Datum: fan axis at its inlet face; z against the air, x the way the module is pulled out.
- Inlet half of a hot-swap fan's carrier. It keeps hands from the impeller (top at z = -1), locks the module in its bay and holds its plug.
- Fan: 60 mm square, 4.5 mm holes on a 50 mm square, flange 4 mm thick.
- Room: z to 6.3; bay walls at y = -32.75 and 30.45, floor at x = -33.7.
- Bay edge in the -y wall at x = 19.3, 16 mm wide round z = -19, 2 mm free behind. Release under 15 N; a stop stands at y = -21.1. Tug 60 N.
- Plug: flange 21.6 x 5.4 x 1.2 mm, centred at x = -32, y = -27, z = -18.3; must float 0.4 mm across. Its body is 14.4 x 4 mm at the flange; two barbs on the flange's -x face, 2.4 mm in y, 1.2 mm in z and 20 mm apart in z, hold it in.
- Cover: 3.4 mm holes at x = 25.3, y = -29.3 and 27.6.
- Outlet shell: its tongue, 7 mm wide at x = -17.7, catches at z = -25.1.
- V-0; 500,000 a year.

The lock decides the material. I make it an arm of the side wall, 1.85 mm thick and 14.4 mm wide, with a 1.7 mm catch 17 mm from the root. In PC-ABS, about 10 N at the pad frees it with 1.4% strain, and the stop limits that to 1.8%. Glass-filled plastic breaks at little more than that. A ramp bends the arm on the way in.

The shell is moulded along the fan's axis, with side cores for latch and pocket. Two hooks snap through the fan's holes and two half-round posts locate in the others. Wells round the hooks' roots lengthen them to 4.9 mm, so passing the hole strains them 2.2%.

Eight slanted, curved spokes carry a disc and two rings, 38 and 54 mm outside, 2.8 mm clear of the fan's face. With the 38 mm ring alone, gaps of up to 16 mm near the corners would let a 12 mm finger reach the running blades. The outer ring, 1.3 mm wide, leaves 6.7 mm inside it and at most 8 mm outside, where the finger's round end sinks 6 - √(6² - 4²) = 1.5 mm and stops at z = 4.5. In the two square corners the gap is wider, but the tabs below it stop the finger at z = 1.6, beside the impeller and above its top. What the outer ring costs in air is still to be tested.

The pocket leaves the plug 0.5 mm each way. Two hollow pins take the cover, and a window takes the tongue.

The model, in build123d:

```python
"""Guard shell. The fan's inlet face, the brief's z = 0, lies at z = 44 here; x and y are the same."""

import math
from build123d import *

DRAFT = 0.6
SLOPE = math.tan(math.radians(DRAFT))
FAN = 60
FAN_DEPTH = 38
FLANGE = 4
HOLE_PITCH, HOLE_D = 50, 4.5
RIM_HEIGHT = 6
INLET = RIM_HEIGHT + FAN_DEPTH
TOP = 2 * RIM_HEIGHT + FAN_DEPTH
HOLE = HOLE_PITCH / 2
FOOT_X, HEAD_X, LATCH_Y, BACK_Y = -30.2, 31.2, -32.5, 30.2
WALL_Y, RIM, TAB = -30.2, 1.3, 1.6  # inner face of the side walls; rim and corner tab thickness
MID_Y = (LATCH_Y + BACK_Y) / 2
SEAM, SEAM_X, ROOT_X = 14.5, -27.5, 2  # where the two side walls meet
ARC_R = 35.2  # the guard rim's two cut corners
LEDGE_POCKETS = [(18.6, 30.1), (23.3, 30.1), (23.3, 26.6)], [(27.2, 30), (29.9, 30), (29.9, 19), (25.2, 25.2), (27.2, 27)]
DISC_D, RING_D, OUTER_RING_D, RING_T, GUARD_BOTTOM = 12.8, 38, 54, 1.3, 46.8  # the outer ring keeps fingers off the blades near the corners
SPOKES, SPOKE_R, SPOKE_CENTRE, SPOKE_ANGLE = 8, 34, 29.5, 38
SPOKE_Z, SPOKE_CHORD, SPOKE_T, SPOKE_EDGE, SPOKE_TILT = 48.2, 3.1, 1.2, 0.7, 45
HOOK_L, HOOK_W, HOOK_T, HOOK_X, BARB, BARB_AT = FLANGE + 1.8, 3, 0.9, 1.6, 0.4, FLANGE + 0.2
HOOK_SUNK, HOOK_ROUND, POST_R = 0.7, 0.4, HOLE_D / 2 - 0.1  # a well round each hook's root lets it bend over 4.9
GUARD_HOOKS = [Pos(-HOLE, y, INLET) * Rot(180, 0, 0) for y in (-HOLE, HOLE)]
TONGUE_X = -17.7
TONGUE_W = 7
TONGUE_Y = -31.4
CATCH_Z = 18.6
CATCH_H = 2.2
ARM_Z, ARM_W, ARM_T, ARM_ROUND, PAD_W, CATCH = 25.2, 14.4, 1.85, 1.2, 18.2, 1.7
RAMP_X, CATCH_X, PAD_X, PAD_Y = 14.5, 19, 33, -26
COVER_T = 2
LEDGE = COVER_T + 0.2  # how far the shells step back under the cover's flanges
GUARD_PINS, GUARD_PIN_D = [(25.3, -29.3), (25.3, 27.6)], 2.9
PIN_SUNK = 0.3
PIN_BEVEL = 0.9
LEAD_IN = math.tan(math.radians(30))
PLUG_Y = -27
PLUG_Z = 25.7
PLUG_W = 14.2
PLUG_FLOAT = 0.5
POCKET_X, POCKET_WALL, POCKET_Y, POCKET_H = -33.7, 1.05, -22.5, 25.4
EAR_SPAN = 21.6
KNOB_SPAN = 20
KNOB = (2.4, 1.2)


def polar(r, angle):
    return r * math.cos(math.radians(angle)), r * math.sin(math.radians(angle))


def level(z):
    return Plane.XY.offset(z)


def side(y):
    """Sketch in x and z; a negative extrusion goes toward +y."""
    return Plane.XZ.offset(-y)


def end(x):
    """Sketch in y and z."""
    return Plane.YZ.offset(x)


def outline(plane, points, radius=0):
    with BuildSketch(plane) as sketch:
        Polygon(*points, align=None)
        if radius:
            fillet(sketch.vertices(), radius)
    return sketch.sketch


def patch(plane, u0, u1, v0, v1, radius=0):
    return outline(plane, [(u0, v0), (u1, v0), (u1, v1), (u0, v1)], radius)


def discs(plane, d, centres=((0, 0),)):
    with BuildSketch(plane) as sketch:
        with Locations(*centres):
            Circle(d / 2)
    return sketch.sketch


def drafted(sketch, amount, angle=DRAFT, mode=Mode.ADD):
    """Extrudes with sides that lean in, and stay planes and cones."""
    for face in sketch.faces():
        start = Plane(face.center(), z_dir=face.normal_at() * amount)
        prism = Solid.extrude(face, face.normal_at() * amount)
        add(prism.draft(prism.faces().filter_by(start, reverse=True), start, angle), mode=mode)


def turned(points, mode=Mode.ADD):
    """Revolves a profile of (radius, z)."""
    return revolve(outline(Plane.XZ, points), Axis.Z, mode=mode)


def sleeve(bore, d, length):
    with BuildPart() as ring:
        turned([(bore / 2, 0), (d / 2, 0), (d / 2, length), (bore / 2, length)])
    return ring.part


def hook():
    """Stands on z = 0 in a hole of the fan, and catches behind the flange with its barb toward +x."""
    back, root, r = HOOK_X - HOOK_T, -HOOK_SUNK, HOLE_D / 2
    with BuildPart() as part:
        with BuildSketch(Plane.XZ) as blade:
            Polygon((0, -TAB), (HOOK_X, -TAB), (HOOK_X + 0.06, BARB_AT), (HOLE_D, BARB_AT), (HOLE_D, HOOK_L), (back + 0.07, HOOK_L), (back, root), (0, root), align=None)
            fillet(blade.vertices().sort_by_distance((back, root))[0], HOOK_ROUND)
        extrude(amount=HOOK_W, both=True)
        drafted(patch(level(-TAB), -1, HOLE_D, -HOOK_W / 2, HOOK_W / 2), TAB + HOOK_L, 3, Mode.INTERSECT)
        barb = [(0, -TAB), (r, -TAB), (r, BARB_AT + 0.3), (r - 0.6, HOOK_L), (0, HOOK_L)]
        revolve(outline(Plane.XZ, [(BARB + x, z) for x, z in barb]), Axis((BARB, 0, 0), (0, 0, 1)), mode=Mode.INTERSECT)
    return part.part


def hook_window():
    """The way through the corner tab to the barb's underside."""
    with BuildPart() as part:
        drafted(patch(level(-TAB), HOOK_X - 0.3, HOOK_X + 1.9, -HOOK_W / 2, HOOK_W / 2), TAB + BARB_AT, 3)
    return part.part


def hook_well():
    with BuildPart() as part:
        drafted(patch(level(0), HOOK_X - HOOK_T - 1.2, HOOK_X + 0.6, -HOOK_W / 2 - 1, HOOK_W / 2 + 1, 0.6), -HOOK_SUNK, 3)
    return part.part


def corner_tabs(z, corners):
    """A round lobe over each hole of the fan, on a gusset that runs out into the rim."""
    with BuildSketch() as tab:
        Polygon((31.5, 10.5), (31.5, 31.5), (16.8, 31.5), (20.6, 25), (25, 20.6), align=None)
        with Locations((HOLE, HOLE)):
            Circle(4.9)
    with BuildSketch(level(z)) as tabs:
        for angle in corners:
            add(tab.sketch, rotation=angle)
        add(patch(Plane.XY, FOOT_X + RIM / 2, -FOOT_X - RIM / 2, LATCH_Y + RIM, BACK_Y - RIM / 2, 1), mode=Mode.INTERSECT)
    return tabs.sketch


def hollow_pins(z, height, d, centres):
    """Each is bevelled toward the cover, whose flange rides up it, and is square on the side that holds."""
    tip, down = z + height, math.copysign(1, -height)
    drafted(discs(level(z), d, centres), height)
    extrude(discs(level(tip), d - 1.9, centres), 2 * down, mode=Mode.SUBTRACT)
    for x, y in centres:
        bevel = [(x + d / 2, tip), (x + d / 2, tip + down * PIN_BEVEL), (x + d / 2 - PIN_BEVEL / LEAD_IN, tip)]
        extrude(outline(side(y), bevel), d / 2 + 0.1, both=True, mode=Mode.SUBTRACT)


def latch_plan(z):
    """Arm, ramp, catch, finger scoop and pad; the inner face carries the draft."""
    lean = (z - ARM_Z) * SLOPE * 1.4
    inner = [(30, PAD_Y + lean), (25, -29.2 + lean), (CATCH_X, LATCH_Y + ARM_T + lean)]
    outer = [(21, LATCH_Y), (25.5, -31.1), (30.3, PAD_Y - ARM_T)]
    with BuildSketch(level(z)) as plan:
        with BuildLine():
            Polyline(inner[2], (ROOT_X - 1, inner[2][1]), (ROOT_X - 1, LATCH_Y), (RAMP_X, LATCH_Y), (CATCH_X - 0.6, LATCH_Y - CATCH),
                     (CATCH_X, LATCH_Y - CATCH), (CATCH_X, LATCH_Y), outer[0])
            ThreePointArc(*outer)
            Polyline(outer[2], (PAD_X - 1.6, PAD_Y - ARM_T), (PAD_X - 1.3, LATCH_Y), (PAD_X, LATCH_Y), (PAD_X, inner[0][1]), inner[0])
            ThreePointArc(*inner)
        make_face()
        fillet(plan.vertices().group_by(Axis.Y)[-1], 1)
    return plan.sketch


def latch_outline():
    """The latch seen from the side, with its window."""
    root = ARM_W / 2 + ARM_ROUND + 0.3
    half = [(ROOT_X - 1, root), (ROOT_X, root), (ROOT_X, ARM_W / 2), (20, ARM_W / 2), (23, PAD_W / 2), (PAD_X + 1, PAD_W / 2)]
    with BuildSketch(side(LATCH_Y + 9)) as face:
        Polygon(*[(x, ARM_Z - h) for x, h in half], *[(x, ARM_Z + h) for x, h in half[::-1]], align=None)
        fillet(face.vertices().sort_by_distance((ROOT_X, ARM_Z))[:2], ARM_ROUND)
    with BuildPart() as part:
        drafted(face.sketch, 11)
        drafted(patch(side(LATCH_Y - 2), 23.6, 29.6, ARM_Z - 6, ARM_Z + 6, 0.8), -11, mode=Mode.SUBTRACT)
    return part.part


def spokes(section):
    """The section, swept along each spoke's arc from the disc to the rim."""
    with BuildPart() as spoke:
        with BuildSketch(Plane.XZ.rotated((0, 0, 184))):
            with Locations((SPOKE_R, SPOKE_Z)):
                add(section)
        revolve(axis=Axis.Z, revolution_arc=66)
    with BuildPart() as part:
        with PolarLocations(SPOKE_CENTRE, SPOKES, SPOKE_ANGLE):
            add(spoke)
        extrude(guard_plan(RIM / 2, 1), RIM_HEIGHT, mode=Mode.INTERSECT)
        extrude(discs(level(INLET), DISC_D - 1), RIM_HEIGHT, mode=Mode.SUBTRACT)
    return part.part


def under_spokes():
    """The room below the spokes, which the lower mould half forms."""
    (u, v), foot = polar((SPOKE_CHORD - SPOKE_EDGE) / 2, SPOKE_TILT), INLET - SPOKE_Z
    return spokes(outline(Plane.XY, [(-u - 1.1, foot), (-u - 0.8, -v), (-u, -v), (u, v), (u + 0.8, v), (u + 1.2, foot)]))


def guard_plan(rim, wall, z=INLET):
    with BuildSketch(level(z)) as plan:
        add(patch(Plane.XY, FOOT_X + rim, -FOOT_X - rim, LATCH_Y + wall, BACK_Y - rim, 2.2 - rim))
        with BuildSketch(mode=Mode.INTERSECT):
            with Locations((0, MID_Y)):
                Circle(ARC_R - rim)
                Rectangle(FAN, 2 * FAN, align=(Align.MAX, Align.CENTER))
    return plan.sketch


with BuildPart() as lands:  # under each spoke the rim's draft runs the other way
    add(under_spokes())
    drafted(guard_plan(RIM + 0.03, WALL_Y - LATCH_Y + 0.03), RIM_HEIGHT, mode=Mode.SUBTRACT)
with BuildPart() as latch:
    loft([latch_plan(ARM_Z - 10), latch_plan(ARM_Z + 10)], ruled=True)
    add(latch_outline(), mode=Mode.INTERSECT)
    horns = [(LATCH_Y - 0.5, ARM_Z - 8.2), (LATCH_Y + 1.5, ARM_Z - 6.2), (LATCH_Y + 1.5, ARM_Z + 6.2), (LATCH_Y - 0.5, ARM_Z + 8.2)]
    extrude(outline(end(PAD_X), horns), -2, mode=Mode.SUBTRACT)
with BuildPart() as wall:
    low = PLUG_Z - POCKET_H / 2
    with BuildSketch(side(LATCH_Y)) as face:
        Polygon((FOOT_X, low), (SEAM_X - 0.2, low), (SEAM_X - 0.2, SEAM), (ROOT_X, SEAM), (ROOT_X, 38.7), (HEAD_X - 0.3, 39.8),
                (HEAD_X - 0.3, INLET), (FOOT_X, INLET), align=None)
        fillet(face.vertices().filter_by_position(Axis.Y, 38, 40), 1.2)
    extrude(amount=LATCH_Y - WALL_Y)
    split(bisect_by=Plane((0, WALL_Y, INLET), z_dir=(0, -1, SLOPE)))
    extrude(patch(side(LATCH_Y), -29.8, -3, 22.5, 36.3, 0.8), -0.25, mode=Mode.SUBTRACT)  # label recess
    x0, x1 = TONGUE_X - TONGUE_W / 2 - 0.2, TONGUE_X + TONGUE_W / 2 + 0.2
    extrude(patch(side(LATCH_Y), x0, x1, CATCH_Z, CATCH_Z + CATCH_H), -3, mode=Mode.SUBTRACT)
    drafted(patch(level(SEAM), x0 - 0.2, x1 + 0.2, TONGUE_Y - 0.2, -29), 7.5, mode=Mode.SUBTRACT)  # the tongue's way
with BuildPart() as pocket:
    drafted(patch(end(FOOT_X), LATCH_Y, POCKET_Y, low, low + POCKET_H), POCKET_X - FOOT_X)
    fillet(pocket.edges().group_by(Axis.X)[0], 0.8)
    foot = [(LATCH_Y, 37.5), (-24, 37.5), (-21.5, 41), (-15.5, 41), (-12.3, 43.6), (-12.3, 46.3), (LATCH_Y, 46.3)]
    extrude(outline(end(FOOT_X), foot, 0.8), -2.3)
    extrude(outline(side(WALL_Y), [(FOOT_X, INLET), (FOOT_X, 37.2), (FOOT_X - 0.1, 37.2)]), -20, mode=Mode.SUBTRACT)  # draft
    extrude(patch(level(INLET), FOOT_X, FOOT_X + 2, LATCH_Y, -13), 1)
    slot, mouth = EAR_SPAN / 2 + PLUG_FLOAT + 0.1, PLUG_W / 2 + PLUG_FLOAT + 0.2
    drafted(patch(side(POCKET_Y), POCKET_X + POCKET_WALL - 0.08, FOOT_X - POCKET_WALL + 0.08, PLUG_Z - slot, PLUG_Z + slot), POCKET_Y - WALL_Y, mode=Mode.SUBTRACT)
    drafted(patch(side(POCKET_Y), POCKET_X - 1, FOOT_X + 1, PLUG_Z - mouth, PLUG_Z + mouth), POCKET_Y - WALL_Y + 0.2, mode=Mode.SUBTRACT)
    with BuildSketch(end(POCKET_X)):
        with Locations((PLUG_Y, PLUG_Z)), GridLocations(0, KNOB_SPAN, 1, 2):
            Rectangle(KNOB[0] + 2 * PLUG_FLOAT, KNOB[1] + 2 * PLUG_FLOAT)
    extrude(amount=POCKET_WALL + 0.2, mode=Mode.SUBTRACT)
with BuildSketch() as foil:
    with BuildLine():
        x, y = SPOKE_CHORD / 2, SPOKE_EDGE / 2
        for way in (1, -1):
            ThreePointArc((-x, way * y), (0, way * SPOKE_T / 2), (x, way * y))
            Line((way * x, -y), (way * x, y))
    make_face()
with BuildPart() as grille:
    add(spokes(Rot(0, 0, SPOKE_TILT) * foil.sketch))
    with Locations((0, 0, GUARD_BOTTOM)):
        add([sleeve(d - 2 * RING_T, d, TOP - GUARD_BOTTOM) for d in (OUTER_RING_D, RING_D, DISC_D)])
    extrude(discs(level(TOP), DISC_D), -TAB)
    chamfer(grille.edges().group_by(Axis.Z)[-1], 0.2)
with BuildPart() as rim:
    drafted(guard_plan(0, 0), RIM_HEIGHT)
    fillet(rim.edges().group_by(Axis.Z)[-1], 0.6)
with BuildPart() as shell:
    ledge = RIM_HEIGHT - LEDGE
    drafted(patch(level(INLET), 12, HEAD_X, LATCH_Y, BACK_Y), ledge)
    chamfer(shell.edges().filter_by(Axis.X).group_by(Axis.Z)[-1], 0.6)
    for way in (1, -1):
        for corners in LEDGE_POCKETS:
            drafted(outline(level(INLET + ledge), [(x, MID_Y + way * y) for x, y in corners], 0.5), TAB - ledge, 1, mode=Mode.SUBTRACT)
    add(rim)
    drafted(guard_plan(RIM, WALL_Y - LATCH_Y), RIM_HEIGHT, -DRAFT, mode=Mode.SUBTRACT)
    hollow_pins(INLET + ledge, RIM_HEIGHT - ledge - PIN_SUNK, GUARD_PIN_D, GUARD_PINS)
    extrude(corner_tabs(INLET, (90, 180)), TAB)
    with Locations(*GUARD_HOOKS):
        add([hook_window(), hook_well()], mode=Mode.SUBTRACT)
        add(hook())
    for y in (-HOLE, HOLE):  # half-round locating posts
        with BuildSketch(Plane((HOLE, y, INLET), x_dir=(HOLE, y, 0))):
            Circle(POST_R)
            split(bisect_by=Plane.YZ)
        extrude(amount=-FLANGE - 1, taper=1)
    add([lands.part, grille.part, wall.part, pocket.part, latch.part])
    window = [(-31.4, 38.4), (FOOT_X + 0.3, 38.4), (FOOT_X + 0.3, 37.2), (SEAM_X, 37.2), (SEAM_X, INLET), (-31.4, INLET)]
    extrude(outline(side(LATCH_Y), window), LATCH_Y - WALL_Y, mode=Mode.SUBTRACT)  # beside the fan's corner

result = shell.part
```
